At the tail of a foam aircraft an electric motor pushes with 20 N and up to 0.5 N m, and this piece carries it in a foam slot 59 mm wide whose floor is about 31 mm below the shaft. With the shaft's axis as datum, the motor's mounting cross has four M3 screws on a 44 mm circle at 45 degrees, which go into blind nuts with 4.2 mm barrels and 10 mm flanges on the front face. Two 3 mm cheeks run forward with their outer faces 58 mm apart, and each has a tenon from 12 to 24 mm below the shaft. Three motor leads of 3.8 mm pass side by side under the shaft, and cooling air has to reach the motor. We build 3,000 a year.

Foam would crush under four screws, so a stiff plate has to spread the motor's load. It is 6 mm birch plywood, laser-cut: light, easily glued to foam and cheeks, and deep enough for the blind nuts' barrels.

The plate is 58 mm wide, to fill the slot, and stands on the slot's floor 31 mm below the shaft. Above the shaft it narrows to 44 mm at a height of 22 mm. That just covers the nut flanges, which reach 20.6 mm up and sideways, and leaves the rest open for air to pass over.

Notches 3 mm deep and 12.2 mm high in both sides take the tenons. They carry the motor's torque: 0.5 N m across about 55 mm is 9 N on each.

Four slots of 14 by 6 mm, centred 13.5 mm from the shaft, let air through to the motor. The lowest takes the three leads side by side. A 12 mm hole leaves the middle open.

CAD program (build123d, mm):

```python
"""Firewall."""

import math
from build123d import *

PLY = 3
NUT_HOLE = 4.15
CROSS_PCD = 44
CROSS_BORE = 10
FIREWALL_T = 6
FIREWALL = [(29, -31), (29, -5), (22, 22)]  # across and up from the shaft; cooling air passes over it
TENON = (-24, -12)
TENON_PLAY = 0.2
AIR_SLOT_R, AIR_SLOT = 13.5, (14, 6)
SIDES = (1, -1)
CROSS_HOLES = [(x * CROSS_PCD / 2 * math.sqrt(0.5), y * CROSS_PCD / 2 * math.sqrt(0.5)) for x in SIDES for y in SIDES]


def both_sides(half):
    """A whole outline from its right half."""
    return [*half, *((-x, y) for x, y in half[::-1])]


def outline(points, radius=0, plane=Plane.XY, grow=0):
    """A polygon with round corners, grown all round."""
    turn = sum(a[0] * b[1] - a[1] * b[0] for a, b in zip(points, [*points[1:], points[0]]))
    with BuildSketch(plane) as sketch:
        Polygon(*(points if turn > 0 else points[::-1]), align=None)
        if radius:
            fillet(sketch.vertices(), radius)
        if grow:
            offset(amount=grow, kind=Kind.INTERSECTION)
    return sketch.sketch


def firewall_outline(grow=0):
    return outline(both_sides(FIREWALL), 3, grow=grow)


with BuildPart() as firewall:
    with BuildSketch():
        add(firewall_outline())
        with Locations(*[(side * FIREWALL[0][0], sum(TENON) / 2) for side in SIDES]):
            Rectangle(2 * PLY, TENON[1] - TENON[0] + TENON_PLAY, mode=Mode.SUBTRACT)
        Circle(CROSS_BORE / 2 + 1, mode=Mode.SUBTRACT)
        with Locations(*CROSS_HOLES):
            Circle(NUT_HOLE / 2, mode=Mode.SUBTRACT)
        with PolarLocations(AIR_SLOT_R, 4):  # cooling air; the lowest takes the motor's leads
            SlotOverall(*AIR_SLOT, rotation=90, mode=Mode.SUBTRACT)
    extrude(amount=FIREWALL_T)

result = firewall.part
```
